First-stage wheel of a reducer inside a conveyor drum, driven by the motor's pinion. Distances run from the face of the needle bearing's inner ring, against which it sits.

- Shaft: 16 mm, with a 5 mm wide key that stands 2 mm proud and has 9 mm of straight length.
- A spacer presses on the far side, 17 mm from the bearing.
- Motor pinion: 14 teeth, module 1, 20°, profile shift +0.5, axis 32.5 mm away, teeth from 2 to 17.5 mm.
- It turns in a housing slot from 2 to 19.5 mm. Only a hub up to 24 mm across may pass the near wall.
- Free radius round its axis: 27 mm, limited by the turning drum and the slot's floor.
- Torque: 15.4 N m all day, 40.4 N m peak, reversing.
- Oil splash; 600 a year.

Two times 32.5 mm at module 1 makes 65 teeth, and the pinion has 14 of them, so this gear has 51. Its profile shift is -0.5 to balance the pinion's +0.5. That also brings the tips to 52 mm, which leaves 1 mm to the drum; without shift there would be 0.5 mm.

The teeth are 14 mm wide and start 3 mm from the bearing, 1 mm clear of the slot's wall. A 23.5 mm hub bridges those 3 mm and sits against the bearing's ring, so the gear fills the 17 mm up to the spacer.

At the peak the key carries 40.4 / 0.008 = 5.05 kN, or 280 MPa on 2 x 9 mm. The flanks see an estimated 1,440 MPa at rated torque, still to be tested. Both call for a hard surface, so 16MnCr5 is hobbed, case hardened and ground. The keyway is 2.3 mm deep, which keeps the key off its floor.

The model, in build123d:

```python
"""Gear. z = 0 is the face towards the spacer; the bearing's ring lies at z = -17."""

from math import acos, cos, degrees, pi, radians, sin, tan
from build123d import *

MODULE_1 = 1
GEAR_TEETH = 51
SHIFT_1 = 0.5
BACKLASH = 0.06
GEAR_BORE, GEAR_W, GEAR_HUB_D, GEAR_L = 16, 14, 23.5, 17
KEY = 5
KEY_IN_HUB = 2.3
DOWN = (Align.CENTER, Align.CENTER, Align.MAX)


def polar(r, angle):
    return r * cos(radians(angle)), r * sin(radians(angle))


def gear_outline(module, teeth, shift=0, tip_d=None, root_d=None, backlash=BACKLASH):
    """Involute teeth of 20 degrees, the first one on +X."""
    base = module * teeth / 2 * cos(radians(20))
    tip = (tip_d or module * (teeth + 2 + 2 * shift)) / 2
    root = (root_d or module * (teeth - 2.5 + 2 * shift)) / 2
    half = (pi / 2 + 2 * shift * tan(radians(20)) - backlash / module) / teeth + tan(radians(20)) - radians(20)
    start = max(base, root)
    radii = [start + (tip - start) * (k / 4) ** 1.5 for k in range(5)]
    flank = [(r, degrees(half - tan(acos(base / r)) + acos(base / r))) for r in radii]
    foot, land, pitch = flank[0][1], flank[-1][1], 360 / teeth
    with BuildLine() as tooth:
        for side in (-1, 1):
            Spline(*[polar(r, side * angle) for r, angle in flank])
            if root < base:
                Line(polar(root, side * foot), polar(base, side * foot))
        CenterArc((0, 0), tip, -land, 2 * land)
        CenterArc((0, 0), root, foot, pitch - 2 * foot)
    return Face(Wire([edge.rotate(Axis.Z, k * pitch) for k in range(teeth) for edge in tooth.edges()]))


with BuildPart() as gear:
    extrude(gear_outline(MODULE_1, GEAR_TEETH, -SHIFT_1), GEAR_W, dir=(0, 0, -1))
    Cylinder(GEAR_HUB_D / 2, GEAR_L, align=DOWN)
    Hole(GEAR_BORE / 2)
    chamfer(gear.edges().filter_by(GeomType.CIRCLE).sort_by(SortBy.RADIUS)[:2], 0.5)
    with Locations((GEAR_BORE / 2, 0)):
        Box(2 * KEY_IN_HUB, KEY, GEAR_L, align=DOWN, mode=Mode.SUBTRACT)

result = gear.part
```
